This part closes the side of a gear reducer and carries one output bearing. Measure from the wheel's middle plane, along the output axis.

- Housing: 110 mm bore, seat face at 40, eight M8 threads on a 123 mm circle, the first 22.5° from horizontal.
- Room: 137 mm diameter above the seat. On the two lower diagonals, mounting bolts need everything beyond radius 60 clear, 6 mm to each side. Stay above 20, where the wheel turns.
- Bearing 75 x 16 from 27 to 43, then a 0.5 shim and at least 0.05 end play.
- Seal 45 x 65 x 10, pressed in from outside, ending near 56.
- Customer's side: face at 53, 80 h8 spigot to 56, eight M8 threads on 95 mm, the first horizontal.

The bearing pushes sideways with up to 7.1 kN and outward with 0.5 kN. There is oil at 75 °C inside, rain and dust outside, and no drips are allowed. We need 20,000 a year.

Bearing, seal and housing bore must share one axis, and 20,000 a year pays for a die. I cast the cover in A380 aluminium, then turn the spigot and seats in one chucking.

The spigot is 109.92 mm, so it centres in the 110 bore with 0.08 play. Its 107 mm groove leaves 1.5 mm for a 2 mm O-ring, a 25% squeeze. The bearing seat is 75.02 mm, so the ring slides in, and its floor at 43.55 leaves room for the shim and 0.05 of play. Under 7.1 kN the seat sees 7,100 / (75 x 16) = 6 MPa.

A ring-shaped hollow between spigot and bearing boss keeps the boss wall near 3.5 mm. Pockets 7.5 mm deep between the outer M8 bosses also avoid thick metal. The screw flange is 4.5 mm thick and 136 mm across, cut back for the mounting bolts on all four diagonals, so it fits in any of four positions.

CAD program (CadQuery, mm):

```python
"""Output cover."""

from math import asin, cos, degrees, pi, radians, sin, tan
import cadquery as cq

HALF = 72
OUT_FACE, HUB_END = 53, 56
OUT_SPIGOT_D, OUT_PCD, OUT_HOLES, OUT_THREAD = 79.98, 95, 8, 13  # spigot 80 h8
OUT_BEARING = (45, 75, 16)
OUT_SEAL = (45, 65, 10)
SEAT_PLAY = 0.02
SPIGOT_PLAY = 0.08
END_PLAY = 0.05
SHIM = 0.5
OUT_SEAT_D = OUT_BEARING[1] + SEAT_PLAY
LEAD_IN = 1
GLAND_W = 2.65
GLAND_DEPTH = 1.5
HUB_SHOULDER = 27
SEAT_FLOOR = HUB_SHOULDER + OUT_BEARING[2] + SHIM
DRAFT, STOCK, WALL, BLEND = 1, 0.5, 3.5, 0.8
SLOPE = tan(radians(DRAFT))
DRUM_R = 58
OPENING_D = 110
DRUM_BACK = 34
COVER_SEAT = 40
BOSS_R = 6.5
COVER_R, COVER_TOP, COVER_SPIGOT_END, COVER_GLAND = 68, 44.5, 29, 31.5
COVER_PCD = 123
COVER_SCREWS = 8
COVER_SCALLOP = [(0, 7), (0, -7), (15, -30), (15, 30)]
STAR_R, STAR_TIP_W, STAR_VALLEY_R, DOT_R = 55, 11, 47, 2.7
STAR_POCKET, STAR_POCKET_DEPTH = [(42.2, 6.2), (49, 6.5), (39.8, 16)], 8
FACE_GROOVE, FACE_GROOVE_DEPTH = (35, 38), 9.5
SCREW_D = 8
TAP_DRILL = 6.8
CLEARANCE_D = 9
SINK_D = 9
DRILL_PAST = 2.2
DRILL_POINT = 140


def polar(radius, angle):
    return radius * cos(radians(angle)), radius * sin(radians(angle))


def circle_of(diameter, count, start=0):
    return [polar(diameter / 2, start + 360 * k / count) for k in range(count)]


OUT_PLACES = circle_of(OUT_PCD, OUT_HOLES)
COVER_PLACES = circle_of(COVER_PCD, COVER_SCREWS, 180 / COVER_SCREWS)


def around(tool, count, start=0):
    """Copies of a tool, turned about Z."""
    return cq.Workplane().newObject(
        [tool.val().moved(cq.Location((0, 0, 0), (0, 0, 1), start + 360 * k / count)) for k in range(count)])


def placed(tool, places, z):
    """Copies of a tool at the (x, y) places, at height z."""
    return cq.Workplane().newObject([tool.val().moved(cq.Location((x, y, z))) for x, y in places])


def turned(*profile):
    """A solid of revolution about Z from (radius, z) corners."""
    return cq.Workplane("XZ").polyline(profile).close().revolve(360, (0, 0, 0), (0, 1, 0))


def tube(bore, outside, start, end):
    return turned((bore / 2, start), (outside / 2, start), (outside / 2, end), (bore / 2, end))


def boss(radius, depth, draft=DRAFT):
    """A round boss whose top is at the origin."""
    return turned((0, 0), (radius, 0), (radius + depth * tan(radians(draft)), -depth), (0, -depth))


def rib(length, width, depth, draft=DRAFT):
    """A drafted rib along X whose top is at the origin."""
    spread = 2 * depth * tan(radians(draft))
    return (
        cq.Workplane(origin=(0, 0, -depth))
        .rect(length + spread, width + spread)
        .extrude(depth, taper=draft)
    )


def cored_hole(diameter, depth):
    """The tapered lead that a core pin leaves for a drill of that diameter."""
    return boss(diameter / 2 - 0.3, depth, -1.5)


def tapped_hole(depth):
    """A blind M8 hole down from the origin."""
    r, core, floor = SCREW_D / 2, TAP_DRILL / 2, -depth - DRILL_PAST
    return turned((0, 0), (SINK_D / 2, 0), (r, r - SINK_D / 2), (r, -depth), (core, -depth), (core, floor),
                  (0, floor - core / tan(radians(DRILL_POINT / 2))))


def seat(diameter, depth):
    """A bore down from the origin, with a 30 degree lead-in for a seal or a bearing."""
    r = diameter / 2
    return turned((0, 0), (r + LEAD_IN * tan(pi / 6), 0), (r, -LEAD_IN), (r, -depth), (0, -depth))


def output_star(foot):
    """The scalloped output face with its spigot, as cast, standing on z = foot."""
    top, half_step = OUT_FACE + STOCK, 180 / OUT_HOLES
    corner = degrees(asin(STAR_TIP_W / 2 / STAR_R))
    spread = (top - foot) * SLOPE

    outline = cq.Workplane(origin=(0, 0, foot)).moveTo(*polar(STAR_R, -corner))
    for k in range(OUT_HOLES):
        a = 2 * k * half_step
        outline = outline.lineTo(*polar(STAR_R, a + corner)).threePointArc(
            polar(STAR_VALLEY_R, a + half_step), polar(STAR_R, a + 2 * half_step - corner))
    star = outline.close().offset2D(spread, "intersection").extrude(top - foot, taper=DRAFT)

    pad = boss(DOT_R, top - foot).translate((STAR_VALLEY_R, 0, top))
    star = star.union(around(pad, OUT_HOLES, half_step))  # ejector pads

    pocket = (
        cq.Workplane(origin=(0, 0, top))
        .placeSketch(cq.Sketch().polygon([*STAR_POCKET, STAR_POCKET[0]]).vertices().fillet(0.8))
        .extrude(-STAR_POCKET_DEPTH, taper=2)
    )
    star = star.cut(around(pocket, OUT_HOLES)).cut(around(pocket.mirror("XZ"), OUT_HOLES))

    star = star.union(tube(0, OUT_SPIGOT_D + 2 * STOCK, top, HUB_END + STOCK))
    inner, outer = FACE_GROOVE
    floor = HUB_END - FACE_GROOVE_DEPTH
    groove = turned((inner, HUB_END + STOCK), (inner + 0.4, floor), (outer - 0.4, floor), (outer, HUB_END + STOCK))
    return star.cut(groove.faces("<Z").edges().fillet(0.8))


def seat_core():
    """Corners of the cored bearing and seal seats of one output side, from the inside out."""
    bearing, seal = OUT_BEARING[1] / 2 - STOCK, OUT_SEAL[1] / 2 - STOCK
    return [(bearing, HUB_SHOULDER), (bearing - OUT_BEARING[2] * SLOPE, SEAT_FLOOR - STOCK), (seal, SEAT_FLOOR - STOCK),
            (seal - (HUB_END - SEAT_FLOOR) * SLOPE, HUB_END + STOCK), (0, HUB_END + STOCK)]


def gland(diameter, start):
    """The O-ring groove of a spigot."""
    return tube(diameter - 2 * GLAND_DEPTH, diameter + 1, start, start + GLAND_W)


def spigot_stock(diameter, end, shoulder, outside):
    """What the lathe takes off a spigot that points down, its end and its shoulder."""
    r = (diameter - SPIGOT_PLAY) / 2
    return turned((r - 12, end - 1), (outside, end - 1), (outside, shoulder), (r, shoulder), (r, end + 0.5),
                  (r - 0.5, end), (r - 12, end))


def cover_casting():
    under, end, spigot = COVER_SEAT - STOCK, COVER_SPIGOT_END - STOCK, OPENING_D / 2 + STOCK
    hub, ceiling = OUT_BEARING[1] / 2 + 3.5, COVER_TOP - WALL

    plate = (
        cq.Sketch()
        .circle(COVER_R)
        .parray(DRUM_R, 0, 360, 4)  # room for the mounting bolts
        .polygon([*COVER_SCALLOP, COVER_SCALLOP[0]], mode="s")
        .reset()
        .vertices()
        .fillet(4)
    )
    casting = (
        cq.Workplane(origin=(0, 0, under))
        .placeSketch(plate)
        .extrude(COVER_TOP - under, taper=2)
        .rotate((0, 0, 0), (0, 0, 1), 45)
        .union(output_star(COVER_TOP))
    )
    top_face = casting.faces("|Z").filter(lambda f: abs(f.Center().z - COVER_TOP) < 0.1).val()
    casting = casting.newObject(top_face.innerWires()[0].Edges()).fillet(BLEND)
    casting = casting.union(
        turned((0, under), (spigot + 0.2, under), (spigot, end), (hub, end), (hub, HUB_SHOULDER), (0, HUB_SHOULDER)))

    # Cored between the spigot and the bearing's boss, less deeply under the tapped holes
    core = (
        turned((hub, end), (spigot - 4, end), (spigot - 4.5, ceiling), (hub + 0.5, ceiling))
        .faces(">Z").edges(cq.selectors.RadiusNthSelector(-1)).fillet(1)
        .faces(">Z").edges(cq.selectors.RadiusNthSelector(0)).fillet(0.8)
    )
    web = (
        rib(20, 2 * BOSS_R - 1, 10, 3)
        .rotate((0, 0, 0), (1, 0, 0), 180)
        .translate((OUT_PCD / 2, 0, DRUM_BACK))
    )
    casting = casting.cut(core.cut(around(web, OUT_HOLES)))

    casting = casting.cut(turned((0, HUB_SHOULDER), *seat_core()))
    return casting.cut(placed(cored_hole(TAP_DRILL, OUT_THREAD + DRILL_PAST), OUT_PLACES, OUT_FACE + STOCK))


def make_output_cover():
    bearing_seat = (
        seat(OUT_SEAT_D, SEAT_FLOOR + END_PLAY - HUB_SHOULDER)
        .rotate((0, 0, 0), (1, 0, 0), 180)
        .translate((0, 0, HUB_SHOULDER))
    )
    return (
        cover_casting()
        .cut(tube(0, 2 * COVER_R, HUB_END, HUB_END + 2 * STOCK))
        .cut(tube(OUT_SPIGOT_D, 2 * COVER_R, OUT_FACE, HUB_END))
        .cut(spigot_stock(OPENING_D, COVER_SPIGOT_END, COVER_SEAT, HALF))
        .cut(gland(OPENING_D, COVER_GLAND))
        .cut(bearing_seat)
        .cut(seat(OUT_SEAL[1], HUB_END).translate((0, 0, HUB_END)))
        .cut(placed(tapped_hole(OUT_THREAD), OUT_PLACES, OUT_FACE))
        .copyWorkplane(cq.Workplane(origin=(0, 0, COVER_TOP)))
        .pushPoints(COVER_PLACES)
        .hole(CLEARANCE_D)
    )


result = make_output_cover()
```
